- Keeps a sliding roller carriage centred between two hardened steel tracks in an artificial knee. One sits on each side.
- Sits loose on a 12.67 mm steel shaft.
- Measured along the shaft from the carriage's middle: a fork ends at 15 mm, the track's inner face is at 25.5 mm, and a roller starts at 26 mm.
- The track is a slot 22.25 mm wide; the roller runs in it.
- The carriage travels 73 mm at each deep bend of the knee. Side loads are light, since the main force goes through the rollers.
- No grease, because mud would stick to it. 300 a year.

Something has to rub on the steel track without grease, so I turn this piece from acetal. It slides dry, doesn't rust and won't score the track.

The guiding face is a rim 31 mm across, which overlaps the 22.25 mm slot by 4.4 mm on each side and can't drop into it. The rim's face is 10.25 mm from the cone's inner end. That leaves 0.25 mm to the track when the cone lies against the fork, enough to run free and little enough to keep the carriage central.

A boss of 18 mm goes on past the rim, into the slot, to a total length of 10.9 mm. It fills the 11 mm between fork and roller with 0.1 mm of play, so it also keeps the roller in its place. Toward the fork the body tapers to 19 mm, which backs the rim with less material. The bore is 12.8 mm. Cone and bore are turned in one chucking, the boss in a second.

CAD program (build123d, mm):

```python
"""Guide cone, along z from its inner end, which lies against the fork 15 mm from the carriage's middle."""

from build123d import *

END_PLAY = 0.1
EYE_D = 12.7
LINER_IN = 25.5
ROLLER_IN = 26
CONE_D, CONE_TIP, CONE_RIM, CONE_BOSS = 31, 19, 2, 18
FORK_W = 30
CONE_FACE = LINER_IN - FORK_W / 2 - 0.25
CONE_L = ROLLER_IN - FORK_W / 2 - END_PLAY
CONE_BORE = EYE_D + 0.1
CONE_PROFILE = [(CONE_TIP / 2, 0), (CONE_D / 2, CONE_FACE - CONE_RIM), (CONE_D / 2, CONE_FACE), (CONE_BOSS / 2, CONE_FACE), (CONE_BOSS / 2, CONE_L)]
profile = [(CONE_BORE / 2, 0), *CONE_PROFILE, (CONE_BORE / 2, CONE_L)]

with BuildPart() as part:
    with BuildSketch(Plane.XZ):
        Polygon(*profile, align=None)
    revolve(axis=Axis.Z)

result = part.part
```
